Oil returns from a damper's reservoir through a ball valve that must shut when the flow reverses. This part is the ball's seat. Heights are from the shoulder that it screws down on.

- Hole: M18 x 1.5, tapped 11.5 mm deep, with a 23 mm recess above.
- Ball: 12 mm steel, pressed up from below by a light spring; centre at -13 mm when shut.
- Flow: downwards, 0.78 litres a second, driven by gas alone. Speed in the bore at most 14 m/s.
- Shut: up to 70 bar from below.
- Access only from above, down a well 50 mm wide.
- Oil to 120 °C. 1,500 a year.

Since only gas drives the oil, the bore should be as wide as the ball allows. At 9 mm the oil runs at 12 m/s, and the 12 mm ball still has a good edge to close on. That edge lies 4 mm above the ball's centre, which puts the end of the seat at -9 mm and leaves about 6 mm of full thread.

At 70 bar the ball strikes and holds with 7 x 63.6 = 445 N on a thin line. I use 42CrMo4 steel, so the edge keeps its shape.

The key has to come from above and must not narrow the way, so a 10 mm hexagon socket surrounds the bore. It is 6 mm deep, with a drilled recess below it for the broach. A 22 mm head, 4 mm thick, stops against the shoulder.

The seat is turned and drilled from bar, and the socket is broached.

The model, in OpenSCAD:

```openscad
// Check seat.

$fn = 96;

SLIP = 0.1;
EDGE = 0.5;
RELIEF_W = 2;
LINE_D = 9;
CHECK_D = 18;
CHECK_PITCH = 1.5;
CHECK_L = 9;
CHECK_LEAD = 1.2;
CHECK_HEAD_D = 22;
CHECK_HEAD_H = 4;
CHECK_KEY = 10;
CHECK_KEY_L = 6;
eps = 0.01;

// Revolves an outline of [diameter, height] corners about Z.
module turned(corners) {
    rotate_extrude()
        polygon([for (c = corners) [c[0] / 2, c[1]]]);
}

module hexagon(across, z, height) {
    translate([0, 0, z])
        cylinder(d = across / cos(30), h = height, $fn = 6);
}

// A drill with its conical tip, going down from z.
module drilled(d, depth, z, point = 118) {
    tip = depth + d / 2 / tan(point / 2);
    turned([[0, z + eps], [d, z + eps], [d, z - depth], [0, z - tip]]);
}

// Threaded body with its thread relief under the head
relief_d = CHECK_D - 1.5 * CHECK_PITCH;

module body() {
    turned([
        [LINE_D, -CHECK_L],
        [CHECK_D - 2 * CHECK_LEAD, -CHECK_L],
        [CHECK_D, -CHECK_L + CHECK_LEAD],
        [CHECK_D, -RELIEF_W],
        [relief_d, -RELIEF_W],
        [relief_d, 0],
        [CHECK_HEAD_D, 0],
        [CHECK_HEAD_D, CHECK_HEAD_H - EDGE],
        [CHECK_HEAD_D - 2 * EDGE, CHECK_HEAD_H],
        [LINE_D, CHECK_HEAD_H]
    ]);
}

difference() {
    body();

    // Hexagon key socket
    drilled(CHECK_KEY + 2 * SLIP, CHECK_KEY_L + 1, CHECK_HEAD_H);
    hexagon(CHECK_KEY + SLIP, CHECK_HEAD_H - CHECK_KEY_L, CHECK_KEY_L + eps);
}
```
